- Purpose: the sliding half of an overload clutch. It must let go when a child holds a toy's legs, and take up the drive again by itself.
- The drive normally gives 44 mN m; slip is wanted near 110 mN m, in both directions.
- Datum: the face of a nylon gear that turns freely on the shaft. That face may carry a matching form up to 0.7 mm deep, out to 12.4 mm diameter.
- The gear runs on a sleeve 6.4 mm across, which ends 0.2 mm below the datum.
- Shaft: 3 mm square steel; the dog turns with it and slides along it.
- Spring: 8.1 mm outside, 6.5 mm inside, 17.2 mm free, 2.15 N/mm. Its far end rests on a washer 11.2 mm from the datum.
- Greased, 82 rpm. 50,000 a year.

The slip torque comes from spring force, ramp angle and radius. The disc's back stands 1.8 mm from the gear, so the spring is 9.4 mm long and presses with 2.15 × 7.8 = 17 N.

Six radial ribs with 30 degree flanks on both sides drop into matching grooves, so the clutch slips either way. They run from 3.6 to 5.9 mm radius, outside the sleeve. The greased ramps alone give about 60 mN m; friction on the square shaft and behind the gear should bring it to 0.11 N m. That depends on grease and has to be tested.

The ribs must rise 0.7 mm to ride over, and the hub leaves 1.2 mm before the washer. The hub is 6.2 mm at its end and centres the spring.

The piece is moulded in acetal for low friction. Its square hole is 3.15 mm where it slides and wider beyond, so only a short length has to be accurate.

The model, in CadQuery:

```python
"""Clutch dog. Z runs along the shaft, from the gear toward the washer; the gear's face, the brief's datum, lies at z = 1."""

import math
import cadquery as cq

PIN_DRAFT = 0.6
LEAD_IN = 0.3
OUTPUT_X = (-3, 1)
SHAFT = 3
SHAFT_SEAT = 6
CLIP_X = 13
SPRING_SEAT = (4.3, 9, 0.8)  # ISO 7089 M4
SPRING_END = CLIP_X - SPRING_SEAT[2]
SLEEVE_D, DOG_D, DOG_HUB_D, DOG_X, DOG_RIBS, DOG_TRAVEL = 6.4, 12.4, 6.2, 2.8, 6, 1.2
DOG_RIB = ((-1.86, 0.2), (-0.3, -0.7), (0.3, -0.7), (1.86, 0.2))  # section from the output gear's face: ramps of 30 degrees


def spread(length, draft=PIN_DRAFT):
    return abs(length) * math.tan(math.radians(draft))


def dog_ribs(body, inner, outer):
    """The clutch's radial ribs; their sloping flanks ride over when the legs are held."""
    one = cq.Workplane("YZ", origin=(inner, 0, OUTPUT_X[1])).polyline(DOG_RIB).close().extrude(outer - inner)
    for i in range(DOG_RIBS):
        body = body.union(one.rotate((0, 0, 0), (0, 0, 1), i * 360 / DOG_RIBS))
    return body


face, end, hub = OUTPUT_X[1] + 0.1, SPRING_END - DOG_TRAVEL, DOG_HUB_D / 2
dog = (
    cq.Workplane("XZ")
    .polyline([(0, face), (DOG_D / 2, face), (DOG_D / 2, DOG_X), (hub + spread(end - DOG_X), DOG_X), (hub, end), (0, end)])
    .close()
    .revolve(360, (0, 0), (0, 1))
    .faces(">Z")
    .edges("%CIRCLE")
    .chamfer(LEAD_IN)
)
dog = dog_ribs(dog, SLEEVE_D / 2 + 0.4, DOG_D / 2 - 0.3)
dog = dog.cut(cq.Workplane("XY").rect(SHAFT + 0.15, SHAFT + 0.15).extrude(SHAFT_SEAT))
dog = dog.cut(
    cq.Workplane("XY")
    .workplane(offset=SPRING_END)
    .rect(SHAFT + 0.3, SHAFT + 0.3)
    .extrude(SHAFT_SEAT - SPRING_END, taper=PIN_DRAFT)
)

result = dog
```
